- Underside of a ring-shaped water tank that turns with a mop pad. Datum: its axis, z = 0 at the face on the pad, z up.
- An ABS cover closes it for good, watertight: 2 mm walls centred on 102 and 148 mm diameter, with lower edges at z = 2.4.
- It clips by hand under a plate from z = 12 to 14.5. The plate has 8.4 mm holes at radius 39 (60, 180, 300 degrees) and slots, 13 mm long, whose outer edge is at radius 44 (0, 120, 240 degrees).
- Two wick plugs fit 8 mm holes at radius 62 (0, 180 degrees), with flanges 12 mm wide and 1 mm thick.
- Four hook-and-loop pairs, 34 x 16 x 1 mm, at radius 60 (45 degrees and every 90) hold the pad, which has a 14 mm hole on the axis and must lie flat.
- Air has to replace the water, but only slowly.
- 1 N m torque; about 30 N should pull the tank off.
- 120,000 a year.

The cover is ABS, and the same plastic welds to it by ultrasound, so the floor is moulded in ABS. It is a 2.4 mm disc, 150 mm across. Two tongues, 1.5 mm high, stand just inside the cover's walls and locate it for welding.

Three 8 mm pegs carry the torque, 1 / (3 x 0.039) = 8.5 N each. They are cored to keep the walls even, and their coned tips reach 7 mm past the plate's underside, further than the hooks, so they find their holes first.

The hooks are sprung arms, 8 mm wide and 1.8 mm thick at the root. Barbs project 0.7 mm past the slots' edges, with undersides sloped at 35 degrees to the pull, so that it releases them. To bend an arm 0.7 mm takes about 9 N (12.1 mm long, 1.7 mm thick on average, E = 2300 MPa). With friction of 0.25, undersides at 55 degrees would make that 9 x 2.6 = 23 N, or 70 N for the three, too much for the brief; at 35 degrees the three let go at 3 x 9 x 1.15 = 31 N. The 30 N is to be tested. Openings in the floor under the barbs let blades of the mould form them without slides.

Recesses 1 mm deep take the patches and plug flanges, so the pad lies flat. A 0.8 mm air hole faces the cloth, which shuts it when wet.

The part in CadQuery (millimetres):

```python
"""Tank floor. Heights run from the pad's underside: the brief's z = 0 is at TANK_Z, 7.5 mm up."""

import math
import cadquery as cq

WALL = 2.5
DRAFT = 1
PAD_HOLE = 14
PILE_T, FILLING_T, BACKING_T = 3, 3, 1
RIM_PROUD = 0.5
BACKING_Z = RIM_PROUD + PILE_T + FILLING_T
TANK_D, TANK_WELL_D, TANK_H, TANK_FLOOR, TANK_WALL = 150, 100, 12, 2.4, 2  # 60 ml
TANK_Z = BACKING_Z + BACKING_T
PATCH, PATCH_R = (34, 16, 1), 60
WICK_R = 62
WICK_HOLE = 8
AIR_HOLE = 0.8
PLATE_Z = TANK_Z + TANK_H
PLATE_TOP = PLATE_Z + WALL
PEG_REACH = 7
HOOK_REACH = 5.7
HOOK_R, HOOK_W, HOOK_ANGLES, BARB, BARB_ANGLE = 44, 8, (0, 120, 240), 0.7, 35
PEG_R, PEG_D, PEG_TIP, PEG_ANGLES = 39, 8, 4, (60, 180, 300)


def hoop(root, tip, bore, wall, draft=DRAFT):
    """A round rib: its bore and wall are those at the tip."""
    lean = abs(tip - root) * math.tan(math.radians(draft))
    corners = [(bore / 2 - lean, root), (bore / 2 + wall + lean, root), (bore / 2 + wall, tip), (bore / 2, tip)]
    return turned(corners)


def turned(corners):
    """A round body about Z, from the radii and heights of its outline."""
    return cq.Workplane("XZ").polyline(corners).close().revolve(360, (0, 0, 0), (0, 1, 0))


def tank_hook():
    """A springy arm whose barb clicks over the plate; the three hold about 30 N, and their sloped undersides let a hand pull the tank off."""
    root, r, tip, slope = TANK_Z + TANK_FLOOR, HOOK_R, PLATE_Z + HOOK_REACH, 1 / math.tan(math.radians(BARB_ANGLE))
    barb = [(r - 0.2, PLATE_TOP - 0.2 * slope), (r + BARB, PLATE_TOP + BARB * slope), (r + BARB, PLATE_TOP + 1.4)]
    outline = [(r - 2.2, root), (r - 0.4, root), *barb, (r - 0.5, tip), (r - 1.6, tip)]
    sides = cq.Workplane("XY", origin=(r, 0, root)).rect(10, HOOK_W).extrude(tip + 1 - root, taper=DRAFT)
    return cq.Workplane("XZ").polyline(outline).close().extrude(HOOK_W, both=True).intersect(sides)


def tank_pegs(inset, root):
    """The coned pegs that find the plate's holes and carry the torque, or the rooms inset within them."""
    r, tip = PEG_D / 2 - inset, PLATE_Z + PEG_REACH - inset * 1.3
    lean = (PLATE_TOP - root) * math.tan(math.radians(DRAFT))
    peg = turned([(0, root), (r + lean, root), (r, PLATE_TOP), (PEG_TIP / 2 - inset / 2, tip), (0, tip)]).val()
    return (
        cq.Workplane("XY")
        .polarArray(PEG_R, PEG_ANGLES[0], 360, len(PEG_ANGLES))
        .eachpoint(lambda loc: peg.moved(loc), True)
    )


def make_tank_floor():
    top = TANK_Z + TANK_FLOOR
    lean = TANK_FLOOR * math.tan(math.radians(DRAFT))
    floor = turned([(0, TANK_Z), (TANK_D / 2, TANK_Z), (TANK_D / 2 + lean, top), (0, top)])

    # Tongues that locate the cover for welding
    for bore in (TANK_D - 2 * TANK_WALL - 2.6, TANK_WELL_D + 2 * TANK_WALL + 0.2):
        floor = floor.union(hoop(top, top + 1.5, bore, 1.2).faces(">Z").edges().chamfer(0.3))

    floor = floor.union(tank_pegs(0, top)).cut(tank_pegs(1.7, TANK_Z))

    underside = cq.Workplane("XY", origin=(0, 0, TANK_Z))
    holes = (
        underside.circle(PAD_HOLE / 2)
        .polarArray(WICK_R, 0, 360, 2)
        .circle(WICK_HOLE / 2)
        .pushPoints([(0, -WICK_R)])
        .circle(AIR_HOLE / 2)
        .polarArray(HOOK_R + 1.1, 0, 360, len(HOOK_ANGLES))
        .rect(3, HOOK_W + 0.6)
        .extrude(TANK_FLOOR)
    )
    patches = (
        cq.Workplane("XY", origin=(0, 0, TANK_Z))
        .polarArray(PATCH_R, 45, 360, 4)
        .rect(PATCH[1] + 0.6, PATCH[0] + 0.6)
        .extrude(PATCH[2])
        .edges("|Z")
        .fillet(3.3)
    )
    wick_seats = (
        cq.Workplane("XY", origin=(0, 0, TANK_Z))
        .polarArray(WICK_R, 0, 360, 2)
        .circle(WICK_HOLE / 2 + 2.2)
        .extrude(PATCH[2])
    )
    floor = floor.cut(holes).cut(patches).cut(wick_seats)

    hook = tank_hook()
    for angle in HOOK_ANGLES:
        floor = floor.union(hook.rotate((0, 0, 0), (0, 0, 1), angle))
    return floor


result = make_tank_floor()
```
